Sixty of these a year each hold the end of a 0.6 mm braided line on a prosthetic hand and take up its slack, under a pull of up to 125 N. The pin slides without turning in a bore 6.0 mm square with 0.5 mm corner chamfers, open at the front of a box (x 0) and closed by a wall whose inner face is at x −26.6; a countersunk 3.5 × 25 wood screw comes through that wall on the bore's axis, its point at x −5.5 when the head is seated. Turning the screw must move the pin by 10 mm, with the line's knot always in front of the box and at least 10 mm of screw in the pin.

The square bore stops the pin turning, so the pin is square too: 5.6 mm, with 0.4 mm of play. PETG takes a self-cut thread with less risk of splitting than PLA. It is printed lying and solid, so the line pulls along the layers.

At 33 mm long, the pin stands 6.4 mm out of the box when its rear touches the wall. The eye takes up the first 5.2 mm, so the line stays outside. Let out by 10.2 mm, the pin still holds about 11 mm of screw.

The line turns round a half-round bar of 2.9 mm radius in a 2 mm slot. The webs above and below the slot carry 125 / (2 × 5.6 × 1.8) = 6 MPa.

The pilot hole is 3 mm wide and 23 mm deep. It leaves only 1.05 mm of wall outside the thread, which is the pin's weak spot.

CAD program (build123d, mm):

```python
"""Tensioner pin. Square, so that it can't turn. Its origin is the middle of its front end."""

from build123d import *

SLIDER_W = 5.6
SLIDER_L = 33
SLIDER_EDGE = 0.5
EYE_X, EYE_R, EYE_L, EYE_H = -0.5, 2.9, 5.2, 2      # the line turns round a half-round bar
PILOT_D, PILOT_L = 3, 23             # 0.85 of the screw, so that it doesn't split the pin

with BuildPart() as part:
    Box(SLIDER_L, SLIDER_W, SLIDER_W, align=(Align.MAX, Align.CENTER, Align.CENTER))
    chamfer(part.edges(), SLIDER_EDGE)
    with BuildSketch():
        with Locations((-EYE_L, 0)):
            Rectangle(EYE_L, 2 * SLIDER_W, align=(Align.MIN, Align.CENTER))
        with Locations((EYE_X, 0)):
            Circle(EYE_R, mode=Mode.SUBTRACT)
            Rectangle(2, 3 * SLIDER_W, align=(Align.MIN, Align.CENTER), mode=Mode.SUBTRACT)
    extrude(amount=EYE_H / 2, both=True, mode=Mode.SUBTRACT)
    with BuildSketch(Plane.YZ.offset(-SLIDER_L)):
        Circle(PILOT_D / 2)
    extrude(amount=PILOT_L, mode=Mode.SUBTRACT)

result = part.part
```
